A vacuum gripper's carrier plate, 6 mm thick, hangs below a 10 mm thick adapter on a robot's wrist, and four of these posts on a 78 mm circle keep the two apart. M6 screws come in from both sides and reach 10 mm past the plates. Air tubes arch to 40 mm above the carrier plate close beside the adapter, and may sway under it, so that height must stay free. The gripper and its load weigh 10 kg together, hang 90 mm off the circle's centre, with their weight centred up to 125 mm below the carrier plate, and may be braked sideways at 1 g. All weight counts against what the robot can lift; 400 posts are needed a year.

Weight matters here and the forces are small, so aluminium is enough. I take drawn 6061-T6 bar of 12 mm, face it to length in the lathe and leave the outside as drawn.

At 46 mm long it leaves 6 mm above the tubes. Each end has an M6 thread 12 mm deep, which takes the 10 mm of screw and still leaves a solid middle. The 12 mm diameter leaves a 3 mm wall around the thread and a flat ring for the plates to seat on.

At rest the offset load pulls the worst post with about 25 + 108 = 133 N. Braking at 1 g pushes each sideways with 25 N, and because the load hangs off centre it also twists the four, with 98 N x 90 mm / (4 x 39 mm) = 57 N on each. Together that bends the worst post by 82 N x 23 mm = 1886 N mm, about 12 MPa at the threaded end. Braking tips the load as well, whose weight lies up to 23 + 6 + 125 = 154 mm below the posts' middle: 98 N x 154 mm / 78 mm = 193 N more pull, 326 N in all, or 4 MPa. The sum of 16 MPa is little for 6061-T6, which yields at about 240. A thinner bar would carry that too, but would give the plates less to sit on. Chamfers of 0.5 mm keep burrs off the seats.

The model, in CadQuery:

```python
"""Pillar."""

import cadquery as cq

LEAD_IN = 0.5
PILLAR_D = 12
PILLAR = 46
PITCH = {2.5: 0.45, 3: 0.5, 4: 0.7, 5: 0.8, 6: 1, 8: 1.25, 10: 1.5, 12: 1.75, 16: 2}
DRILL_POINT = 0.3
FLIP = cq.Location((0, 0, 0), (1, 0, 0), 180)


def tapped(places, size, depth):
    """Tapped holes; each place's z points out of the metal."""
    pitch = PITCH[size]
    d = round(size - pitch + 0.001, 1)
    drilled = round(depth + 3 * pitch, 1)
    clear = 0.3
    cutter = (
        cq.Workplane("XZ")
        .polyline([
            (0, clear),
            (size / 2, clear),
            (size / 2, -depth),
            (d / 2, -depth),
            (d / 2, -drilled),
            (0, -drilled - DRILL_POINT * d),
        ])
        .close()
        .revolve(360, (0, 0), (0, 1))
    )
    return cq.Workplane("XY").newObject([cutter.val().moved(place) for place in places])


def make_pillar():
    pillar = (
        cq.Workplane("XY")
        .circle(PILLAR_D / 2)
        .extrude(PILLAR)
        .faces("<Z or >Z")
        .edges()
        .chamfer(LEAD_IN)
    )
    for hole in tapped([FLIP, cq.Location((0, 0, PILLAR))], 6, 12).vals():
        pillar = pillar.cut(cq.Workplane(obj=hole))
    return pillar


result = make_pillar()
```
